The worm gearbox that drives a welding roller stand needs a platform whose height can be set, because raising it presses a friction wheel against two tyres. From the gearbox's middle, with x toward that wheel and y along the row of tyres, the gearbox has four M6 feet at (±30, ±35), and M12 studs rise from the base at (±29, −64) and (±49, 45). The wheel is pushed down with 2.0 kN at x = 107, and it must be able to shift at least 1 mm either way along y to find both tyres; a side plate stands at x = 68.9 and a guard at x = −77.8, grinding dust is about, and 1,000 stands are built a year.

The wheel hangs far outside the feet, so the plate is twisted more than it is pressed. The feet nearest the wheel push down with 2,000 / 4 + 2,000 × 107 / (4 × 30) = 2.3 kN each.

The front studs lie 29 mm from their feet. Across half the plate, less the foot's hole, that gives 2,300 × 29 / 1,570 = 42 MPa in 12.7 mm S235. Stiffness decides the thickness: a 7.94 mm plate would flex four times as much and eat up part of the lift that sets the pressure.

The outline of 130 × 170 mm encloses all the studs and clears side plate and guard.

The stud holes are slots 13.5 mm wide and 15.5 mm long. They let the plate shift 1.75 mm either way along the row of tyres, so the wheel can settle between both before the nuts lock it. The foot holes are 6.6 mm for M6 bolts.

Outline and slots are laser cut, the foot holes drilled. The plate is blackened.

The model, in build123d:

```python
"""Motor plate."""

from build123d import *

HEAVY_T = 12.7
PLATE_R = 1  # corners of cut plates
CLEAR = {2: 2.4, 3: 3.4, 4: 4.5, 5: 5.5, 6: 6.6, 8: 9, 12: 13.5}  # clearance holes, ISO 273
WORM_FEET = [(x, y) for x in (-30, 30) for y in (-35, 35)]
WORM_BOX_M = 6
PLATE_W = 130
PLATE_L = 170
FRONT_STUD = (29, -64)
REAR_STUD = (49, 45)  # beside the worm box, where a socket reaches it from above
STUDS = [(s * x, y) for s in (-1, 1) for x, y in (FRONT_STUD, REAR_STUD)]
STUD_M = 12
STUD_FLOAT = 1  # to either side in its slot, so that the wheel finds both tyres
CUT = Mode.SUBTRACT


def at_z(z):
    """Drawn in x and y, extruded toward +z."""
    return Plane.XY.offset(z)


def oblong(plane, u0, u1, v0, v1, r=0):
    with BuildSketch(plane) as sketch:
        with Locations(((u0 + u1) / 2, (v0 + v1) / 2)):
            Rectangle(abs(u1 - u0), abs(v1 - v0))
        if r:
            fillet(sketch.vertices(), r)
    return sketch.sketch


def centred(plane, w, h, r=0, at=(0, 0)):
    return oblong(plane, at[0] - w / 2, at[0] + w / 2, at[1] - h / 2, at[1] + h / 2, r)


def lug(plane, d, start, end):
    """A bar with round ends between two centres."""
    with BuildSketch(plane) as sketch:
        SlotCenterPoint(((start[0] + end[0]) / 2, (start[1] + end[1]) / 2), end, d)
    return sketch.sketch


with BuildPart() as plate:
    extrude(centred(at_z(0), PLATE_W, PLATE_L, PLATE_R), HEAVY_T)
    for x, y in STUDS:
        extrude(lug(at_z(0), CLEAR[STUD_M], (x, y - STUD_FLOAT), (x, y + STUD_FLOAT)), HEAVY_T, mode=CUT)
    with Locations(*WORM_FEET):
        Hole(CLEAR[WORM_BOX_M] / 2)

result = plate.part
```
